A post carries the upper of two finger carriers in a wafer station. Its datum is the middle of its foot, with y toward the station's centreline and z up. The foot stands on a slide plate, its inner face against a step, held by two M4 screws from below at y = ±5. On that same inner face sits a shelf 42 mm wide and 10 mm thick, centred at y = 36, z = 112, with M4 threads at y = 28 and 44 and projecting 4 mm dowels at y = 20 and 52; the finger stack above the shelf also leans on this face. The fingers push outward with 10.4 N at z = 129. The lower carrier, which moves separately, reaches y = 12 between z = 61 and 88, and a deck opening ends at y = -17. A sensor lead must be tied along the post, and charge must drain through it. Make 300 a year.

The load is small but high up, so stiffness sets the section. I mill the post from one piece of aluminium 6061-T6, 12 mm thick, and nickel-plate it so that it conducts.

The leg is 20 mm wide at the foot, enough for two M4 threads 10 mm apart, and narrows to 11 mm under the head. The taper is on the side of the lower carrier and widens the gap to it. At 10.4 N the leg's bending alone moves the top by about 0.05 mm: 10.4 x 129³ / (3 x 69,000 x 2,230), with the leg's mean section.

The head reaches sideways to y = 57, the shelf's far edge, and rises from z = 107 to 125, so it backs both shelf and finger stack. A 6 mm radius eases the inside corner. Shelf screws get 4.5 mm holes; the dowel holes are 0.02 mm over size, so the shelf goes on by hand. Three more 4.5 mm holes take the lead's ties, beside the finger stack and down the leg.

CAD program (build123d, mm):

```python
"""Upper post."""

from build123d import *

HANG = (Align.CENTER, Align.CENTER, Align.MAX)
UP = (0, 0, 1)
DOWN = (0, 0, -1)
RIGHT = (1, 0, 0)
LEFT = (-1, 0, 0)
REAR = (0, 1, 0)
BOTH = (1, -1)
PITCH = {2: 0.4, 2.5: 0.45, 3: 0.5, 4: 0.7, 5: 0.8, 6: 1, 8: 1.25}
CLEAR = {2: 2.4, 2.5: 2.9, 3: 3.4, 4: 4.5, 5: 5.5}
DOWEL_FIT = 0.02  # dowels are tight on one side and free on the other
LEAD_IN = 0.3
BASE_T = 10
FLOOR_T = 10
FLOOR_Z = BASE_T + FLOOR_T
DOWEL_D = 4
DOWEL_FREE = DOWEL_D + DOWEL_FIT
STATION_PITCH = 38
YOKE_Z = 120.5
GROOVE = 1.5
SHELF_W = 42
SHELF_T = 10
SHELF_Z = YOKE_Z + GROOVE - SHELF_T
POST_T = 12
POST_W = 20
POST_SCREW_PITCH = 10
SHELF_SCREW_Y = 8
SHELF_DOWEL_Y = 16
POST_THREAD = 10
POST_CORNER = 8
POST_R = (10, 6)
UPPER_POST_TOP, UPPER_NECK, POST_TIES = 168, 11, [(-30, 163), (-41, 140), (-41, 82)]  # the top tie lies clear of the finger stack
GUIDE_Y = 36
GUIDE_H = 16
RAIL_SEAT = 1
POST_SEAT = 1
SLIDE_T = 9
RAIL_Z = FLOOR_Z - RAIL_SEAT
SLIDE_Z = RAIL_Z + GUIDE_H
SLIDE_TOP = SLIDE_Z + SLIDE_T
FOOT_Z = SLIDE_TOP - POST_SEAT


def facing(way, x, y, z):
    """A place whose z axis points that way."""
    return Plane((x, y, z), x_dir=UP if way[2] == 0 else RIGHT, z_dir=way).location


def drill(places, diameter, depth):
    with Locations(*places):
        Cylinder(diameter / 2, depth, align=HANG, mode=Mode.SUBTRACT)


def tap_blind(places, size, depth):
    drill(places, size - PITCH[size], depth + 3 * PITCH[size])
    drill(places, size, depth)


def ream(places, diameter, depth):
    """A fitting hole with a lead-in."""
    drill(places, diameter, depth)
    with Locations(*places):
        Cone(diameter / 2, diameter / 2 + LEAD_IN, LEAD_IN, align=HANG, mode=Mode.SUBTRACT)


def corners(sketch, *points):
    return [sketch.vertices().sort_by_distance((*point, 0))[0] for point in points]


def post(station, head, inside, ties=()):
    """A leg on the slide plate and a head that backs the shelf. Head and holes are given as (y, z) in the machine, whose origin lies GUIDE_Y toward the centreline from the foot's middle and FOOT_Z below it."""
    way, shelf = BOTH[station], SHELF_Z + SHELF_T / 2 + station * STATION_PITCH
    with BuildPart() as part:
        with BuildSketch(Plane((0, -way * GUIDE_Y, -FOOT_Z), x_dir=REAR, z_dir=RIGHT)) as outline:
            Polygon((way * (GUIDE_Y - POST_W / 2), FOOT_Z), (way * (GUIDE_Y + POST_W / 2), FOOT_Z), *head, align=None)
            fillet(corners(outline, *inside), POST_R[station])
            with Locations(*[(j * SHELF_SCREW_Y, shelf) for j in BOTH], *ties):
                Circle(CLEAR[4] / 2, mode=Mode.SUBTRACT)
        extrude(amount=POST_T / 2, both=True)
        ream([facing(LEFT, -POST_T / 2, j * SHELF_DOWEL_Y - way * GUIDE_Y, shelf - FOOT_Z) for j in BOTH], DOWEL_FREE, POST_T)
        tap_blind([facing(DOWN, 0, j * POST_SCREW_PITCH / 2, 0) for j in BOTH], 4, POST_THREAD)
    return part.part


outer, under = -POST_W / 2 - GUIDE_Y, SHELF_Z + STATION_PITCH
inner = outer + UPPER_NECK

result = post(1, [(outer, UPPER_POST_TOP - POST_CORNER), (outer + POST_CORNER, UPPER_POST_TOP), (SHELF_W / 2, UPPER_POST_TOP), (SHELF_W / 2, under), (inner, under)], [(inner, under)], POST_TIES)
```
